Through this fixed top housing a mower's user reads the display, presses keys, stops the machine and sets the cut, in sun and rain. With x forward of the rear axle and z above ground, it stands on a lid at z 124 with 3.1 mm holes at (-69, ±85), (-5, ±80) and (120, ±67), where a 4 mm foam ring, squeezed to 2.6, must keep the display dry; it holds a display board at z 160, a 28 x 50 window centred at x -43, keys at x -25, -49 and -62, y ±35, a stop flap from x -10 to 31, up to 92 wide, with its rim at z 177.5, and a height key from x 36 to 54, both on 3 mm pins at x 39, z 175. The height key's pawl, 10 wide, hangs down to z 148. A hand pad (x 81 to 104, 64 wide) rises from z 156 to 176, and its flange, 72 across round x 110 and on a spring, pushes up with 26 N; a hood opening, 75 to each side at x 0 and back to x -100, moves 3 sideways and 5 lengthwise; 20,000 a year.

Sunlight and the many pockets call for a moulding in ASA. The roof is 2.5 mm thick and the outer walls 3 mm.

Water will enter round every button, so the electronics get a room of their own. A wall, 1.8 mm at its edge, hangs from the roof and stops 2.6 mm above the lid, which sets the squeeze of the foam. Six screw bosses hold the display board inside it.

The stop flap lies in a pit with 0.9 mm of play. The pit's floor is 5 mm below its rim, which ends the stroke. A channel for the flap's magnet drains forward.

Both buttons turn on the same two pins, which go in from the sides along guide tubes.

The pad rises through a recess for the fingers: its floor is 72 mm wide, too narrow for a man's whole hand, which is some 80 to 95 across the knuckles. The recess floor, 2.5 mm thick, is also the pad's upper stop. The display and keys lie on a slope of 9° towards the rear.

The part in build123d (millimetres):

```python
"""Console."""

import math
from build123d import *

WALL = 3  # outer walls and screw feet
THIN = 2.5  # roof, pockets and recess floor
FILLET, SMALL_FILLET = THIN / 2, 0.8  # inside corners of mouldings; the second where there is little room
DRAFT, SHUT_DRAFT = 1, 4  # the second for edges along which a mould's halves shut on each other
LARGE, SMALL = (3.9, 3.1, 4.4, 8.5), (2.9, 2.3, 3.3, 6.5)
LID_TOP = 124
GASKET_GAP = 2.6
CONSOLE = [(143, 56, 6), (40, 67, 200), (-88, 78, 16), (-92, 20, 200)]
CONSOLE_TOP = [(-100, 157), (-74, 169.7), (-12, 179.8), (38, 179.8), (66, 177), (150, 159.2)]
CONSOLE_RIM = 6
CONSOLE_SCREWS = [(-69, 85), (-5, 80), (120, 67)]
LABEL_FIELD, LABEL_DEEP = (-88, -76, 58), 0.3  # behind the keypad: from, to, half width
BAY = (-73, 8, 45)  # dry room of the display board
WINDOW = (-57, -29, 25)
KEYS_X, KEYS_Y, KEY_D = (-25, -49, -62), 35, 8
PANE_THICK = 1
PANE_LAP = 3
DISPLAY_Z = 159.5
DISPLAY_SCREWS = [(-37, KEYS_Y), (-1, KEYS_Y), (-65, 21)]
KEY_RING = (10, 13.2)
KEY_LAND = 167.7
STOP = (-10, 31, 46, 42)
STOP_FLOOR = 172.5
STOP_PLAY = 0.9
STOP_ARM_Y = 33.1
STOP_ARM = 3.2
STOP_STEMS, STOP_STEM_Z = [(16, 24)], STOP_FLOOR - THIN
STOP_MAGNET_X = -1
CHANNEL_Z = 167.5
LATCH = (36, 54, 39)
LATCH_LOW = 175.5
LATCH_FLOOR = 166.5
LATCH_PIVOT, LATCH_PIN_D, LATCH_PIN_LONG, LATCH_SWING, LATCH_RIB_Y = (39, 175), 3, 40, 9, 11
LATCH_SPRING, LATCH_SPRING_AT = (7, 0.6, 9), (49.5, 24)
RECESS, RECESS_FOOT, RECESS_Z = (66, 135, 38), (78, 133, 36), 153
PAD = (81, 104, 32)
BOARD_THICK = 1.6
X, Y, Z = Vector(1, 0, 0), Vector(0, 1, 0), Vector(0, 0, 1)
CUT = Mode.SUBTRACT


def slope(degrees):
    return math.tan(math.radians(degrees))


def both(places):
    """Each place and its mirror image across the middle of the mower."""
    return [(x, side * y) for x, y in places for side in (1, -1)]


def cone(x, y, z0, z1, d, draft=DRAFT):
    """A round boss or pin that is d across at z1 and grows toward z0."""
    wide = d + 2 * abs(z1 - z0) * slope(draft)
    place = Plane((x, y, z0), x_dir=X, z_dir=Z * (z1 - z0))
    return Solid.make_cone(wide / 2, d / 2, abs(z1 - z0), place) if draft else Solid.make_cylinder(d / 2, abs(z1 - z0), place)


def outline(corners, z=0, inset=0):
    """A closed outline through corners (x, y, radius), listed anticlockwise, moved inward by inset."""
    arcs = []
    for a, b, c in zip(corners[-1:] + corners[:-1], corners, corners[1:] + corners[:1]):
        u, v = Vector(b[0] - a[0], b[1] - a[1]).normalized(), Vector(c[0] - b[0], c[1] - b[1]).normalized()
        bend, m, n = math.copysign(1, u.cross(v).Z), Z.cross(u), Z.cross(v)
        mitre = (m + n) / (1 + m.dot(n))
        radius = max(b[2] - bend * inset, 0.3)
        centre = Vector(b[0], b[1], z) + mitre * (inset + bend * radius)
        arcs.append([centre - way * (bend * radius) for way in (m, mitre.normalized(), n)])
    edges = []
    for arc, following in zip(arcs, arcs[1:] + arcs[:1]):
        edges += [Edge.make_three_point_arc(*arc), Edge.make_line(arc[2], following[0])]
    return Wire(edges)


def oblong(x0, x1, half, radius, y=0):
    return [(x0, y - half, radius), (x1, y - half, radius), (x1, y + half, radius), (x0, y + half, radius)]


def whole(left):
    """The corners of the left side, from nose to tail, and their mirror images."""
    return left + [(x, -y, r) for x, y, r in left[::-1] if y]


def prism(corners, z0, z1, inset=0, draft=DRAFT):
    """A drafted block on an outline: inset at z0, and narrower toward z1."""
    if not draft:
        return Solid.extrude(Face(outline(corners, z0, inset)), Z * (z1 - z0))
    return Solid.make_loft([outline(corners, z0, inset), outline(corners, z1, inset + abs(z1 - z0) * slope(draft))], ruled=True)


def eased(solid, radius, way=Z):
    """A block with the edges of that face rounded which lies furthest this way."""
    return solid.fillet(radius, max(solid.faces(), key=lambda face: face.center().dot(way)).edges())


def hollow(corners, z0, z1, inset, radius, draft=DRAFT):
    """A drafted hollow on an outline, with a fillet round its floor at z1."""
    least = inset + abs(z1 - z0) * slope(draft) + radius + 0.3
    return eased(prism([(x, y, max(r, least)) for x, y, r in corners], z0, z1, inset, draft), radius, Z * (z1 - z0))


def footed(solid, plate, radius):
    """What of a wall or boss stands out of a plate, with a fillet round its foot."""
    union = plate.fuse(solid)
    return union.fillet(radius, new_edges(plate, solid, combined=union)).cut(plate)


def slab(z0, z1):
    return block(-400, 400, -400, 400, z0, z1)


def block(x0, x1, y0, y1, z0, z1):
    return Solid.make_box(x1 - x0, y1 - y0, z1 - z0, Plane((x0, y0, z0)))


def rib(a, b, z0, z1, thick, draft=0.7):
    """A rib from a to b in plan, thick at its free edge z1 and thicker at its root z0."""
    way = Vector(b[0] - a[0], b[1] - a[1]).normalized()

    def section(z, grown):
        ends = [(Vector(*a, z) - way * grown, 1), (Vector(*b, z) + way * grown, -1)]
        return Wire.make_polygon([p + Z.cross(way) * (turn * side * (thick / 2 + grown)) for p, turn in ends for side in (1, -1)])

    return Solid.make_loft([section(z0, abs(z1 - z0) * slope(draft)), section(z1, 0)], ruled=True)


def turned(points, x=0, y=0):
    """A body of revolution about an upright axis, from (radius, z) points."""
    return Solid.revolve(Face(Wire.make_polygon([(x + r, y, z) for r, z in points])), 360, Axis((x, y, 0), Z))


def across(points, y0, y1):
    """A side profile of (x, z) points, drawn from y0 to y1."""
    return Solid.extrude(Face(Wire.make_polygon([(x, y0, z) for x, z in points])), Y * (y1 - y0))


def and_mirror(solids):
    return [*solids, *(solid.mirror(Plane.XZ) for solid in solids)]


def pilot(x, y, z, depth, screw):
    """The hole for a thread-forming screw that enters at z; a negative depth runs downward."""
    way = math.copysign(1, depth)
    return turned([(0, z - way), (screw[0] / 2, z - way), (screw[0] / 2, z), (screw[1] / 2, z + way * 0.6), (screw[1] / 2 - abs(depth) * slope(0.6), z + depth), (0, z + depth)], x, y)


def clearance(x, y, z0, z1, screw):
    return cone(x, y, z0, z1, screw[2], 0)


def console_under(drop):
    return across([(-100, 100), (150, 100), *((x, z - drop) for x, z in CONSOLE_TOP[::-1])], -120, 120)


def console_roof(x0, z0, x1, z1):
    """All that lies over the underside of one slope of the console's top."""
    return across([(x, z0 + (x - x0) * (z1 - z0) / (x1 - x0) - THIN) for x in (-100, 150)] + [(150, 250), (-100, 250)], -120, 120)


def console_room():
    room = (prism(whole(CONSOLE), LID_TOP - 1, 182, WALL - 1) & console_under(THIN)).solid()
    walls = [face for face in room.faces() if abs(face.normal_at().Z) < 0.5]
    return room.fillet(FILLET, [edge for wall in walls for edge in wall.edges() if edge.bounding_box().min.Z > LID_TOP])


def keypad_plane(lift=0):
    """The keypad's slope; its origin lies over x = 0."""
    (x0, z0), (x1, z1) = CONSOLE_TOP[1:3]
    along = Vector(x1 - x0, 0, z1 - z0).normalized()
    return Plane((0, 0, z1 - x1 * along.Z / along.X), x_dir=along, z_dir=along.cross(Y)).offset(lift)


def stop_outline(grown=0):
    tail, nose, rear, front = STOP
    return whole([(nose + grown, front + grown, 3 + grown), (tail - grown, rear + grown, 3 + grown)])


def recess(grown):
    foot, mouth = oblong(*RECESS_FOOT, 3), oblong(RECESS[0] - 2, *RECESS[1:], 3)
    return Solid.make_loft([outline(foot, RECESS_Z + THIN - grown, -grown), outline(mouth, 181, -grown)], ruled=True)


def pawl_slot():
    return prism(oblong(LATCH[0] - 4.8, LATCH[1] + 1, 7, 1), 183, LATCH_FLOOR - THIN - 1, -0.3, 0.55)


def carrier_notch():
    """Room in the console's front wall for the hand pad's flange and the spring under it."""
    return prism(oblong(CONSOLE[0][0] - 7, CONSOLE[0][0] + 7, 26.5, 2.5), LID_TOP - 1, RECESS_Z, 0, SHUT_DRAFT)


LATCH_PIN_Y = STOP_ARM_Y - STOP_ARM / 2
LATCH_SEAT_END = LATCH_PIN_Y + 0.7 * LATCH_PIN_LONG


def latch_pin_way():
    """The two buttons' left pin goes in from the side, along a tube from the console's wall into its seat. Its end stands out for pliers."""
    r, (x, z) = LATCH_PIN_D / 2, LATCH_PIVOT
    way = turned([(0, LATCH[2] - 2), (r - 0.02, LATCH[2] - 2), (r - 0.02, LATCH_SEAT_END), (r + 0.4, LATCH_SEAT_END + 4), (r + 0.4, 120), (0, 120)])
    return way.moved(Location((x, 0, z), (-90, 0, 0)))


plan, bay = whole(CONSOLE), oblong(*BAY, 4)
latch, pane = oblong(LATCH[0] - 1.5, LATCH[1] + 2, LATCH[2] + 0.3, 1.5), oblong(WINDOW[0] - PANE_LAP, WINDOW[1] + PANE_LAP, WINDOW[2] + PANE_LAP, 2)
seat = LID_TOP + GASKET_GAP
channel, keys = oblong(STOP_MAGNET_X - 7, LATCH[0] - 3, 7, 2), both([(x, KEYS_Y) for x in KEYS_X])
(px, pz), swing = LATCH_PIVOT, math.radians(LATCH_SWING)
pressed = pz + (LATCH_LOW + (LATCH[1] - LATCH[0]) * slope(DRAFT) - pz) * math.cos(swing) - (LATCH[1] - px) * math.sin(swing)  # the height button's front edge
with BuildPart() as console:
    add(prism(plan, LID_TOP, 182, -1))
    add([prism(oblong(x - 6, x + 6, 9, 5.5, y - math.copysign(3, y)), LID_TOP, LID_TOP + WALL) for x, y in both(CONSOLE_SCREWS)])
    fillet(console.edges(Select.NEW), FILLET)
    add(console_under(0), mode=Mode.INTERSECT)
    (x0, z0), (x1, z1) = CONSOLE_TOP[1:3]
    rims = across([(x0, z0 - 2), (x1, z1 - 2), (x1 - 2, z1 + CONSOLE_RIM), (x0 + 6, z0 + CONSOLE_RIM)], -120, 120)  # beside the keypad
    add((rims & prism(plan, LID_TOP, 190, -0.7)).cut(prism(plan, 191, 160, 2.2)))
    # The room under it, less the pockets, the display bay's wall and the bosses
    roof = block(-100, 150, -120, 120, 150, 200).cut(console_under(THIN))
    pockets = prism(stop_outline(STOP_PLAY + THIN), 182, STOP_FLOOR - THIN).fuse(prism(latch, 182, LATCH_FLOOR - THIN, -THIN - 0.2))
    inside = [footed(pockets, roof, SMALL_FILLET), footed(recess(THIN), console_roof(*CONSOLE_TOP[-2], *CONSOLE_TOP[-1]), FILLET)]
    inside += [prism(channel, STOP_FLOOR, CHANNEL_Z - THIN, -THIN), *(cone(x, y, 182, KEY_LAND, KEY_RING[1] + 0.2) for x, y in keys)]
    inside += and_mirror([rib((KEYS_X[2], KEYS_Y), (KEYS_X[1], KEYS_Y), 182, KEY_LAND, 7)])
    wall = prism(bay, 182, seat, -0.55, 0.55).cut(prism(bay, seat - 1, 183, 1.8, 0.55))
    inside += [footed(wall, roof, FILLET), footed(wall, slab(STOP_FLOOR - THIN, 200), FILLET) & block(STOP[0] + 4, LATCH[0], -120, 120, STOP_FLOOR - 2 * THIN, 200)]
    inside += [cone(x, y, 180, DISPLAY_Z + BOARD_THICK, SMALL[3]) for x, y in both(DISPLAY_SCREWS)]
    inside += and_mirror([rib((px, LATCH[2] + 1), (px, CONSOLE[1][1]), 182, pz - 3.5, 7)])
    add(console_room().cut(*inside), mode=CUT)
    add([hollow(stop_outline(STOP_PLAY), 183, STOP_FLOOR, 0, SMALL_FILLET), hollow(latch, 183, LATCH_FLOOR, -0.3, FILLET)], mode=CUT)
    add([eased(recess(0), FILLET, -Z), hollow(channel, STOP_FLOOR + 1, CHANNEL_Z, 0, SMALL_FILLET)], mode=CUT)
    add(and_mirror([prism(oblong(STOP[1] - 1, LATCH[0], STOP_ARM / 2 + 0.6, 0.5, STOP_ARM_Y), 183, STOP_FLOOR - 1)]), mode=CUT)
    add(and_mirror([rib((LATCH[1] - 4, LATCH_RIB_Y), (LATCH[1] + 3, LATCH_RIB_Y), LATCH_FLOOR - 1, pressed, 2)]))  # stops of the height button
    add(cone(*LATCH_SPRING_AT, LATCH_FLOOR - 1, LATCH_FLOOR + 2, LATCH_SPRING[0] - 2 * LATCH_SPRING[1] - 0.3))
    add(prism(pane, 150, 190, -0.4, 0).cut(Solid.make_box(200, 200, 50, keypad_plane(-PANE_THICK - 50).shift_origin(keypad_plane(-PANE_THICK - 50).from_local_coords((-100, -100, 0))))), mode=CUT)
    holes = [prism(oblong(*WINDOW, 1.5), 165, 190, 0, 0), prism(oblong(*PAD, 3), RECESS_Z - 1, RECESS_Z + 4, -0.3, 0)]
    holes += [prism(oblong(*PAD, 3), RECESS_Z - 0.5, RECESS_Z + 1, -1.4, 45)]  # lead-in for the pad, and room for its fillet
    holes += [prism(oblong(*LABEL_FIELD, 2), 150, 180, 0, 0).cut(console_under(LABEL_DEEP))]
    holes += [pawl_slot(), carrier_notch(), *and_mirror([latch_pin_way()])]
    holes += [cone(x, y, KEY_LAND - 1, 181, KEY_D + 0.4, 0.55) for x, y in keys]
    holes += [pilot(x, y, DISPLAY_Z + BOARD_THICK, depth, SMALL) for (x, y), depth in zip(both(DISPLAY_SCREWS), (12, 12, 9, 9, 8.5, 8.5))]
    holes += [cone(x, y, STOP_FLOOR + 1, STOP_STEM_Z - 1, SMALL[3] + 1, 0) for x, y in both(STOP_STEMS)]
    holes += [clearance(x, y, LID_TOP - 1, LID_TOP + WALL + 1, LARGE) for x, y in both(CONSOLE_SCREWS)]
    add(holes, mode=CUT)

result = console.part
```
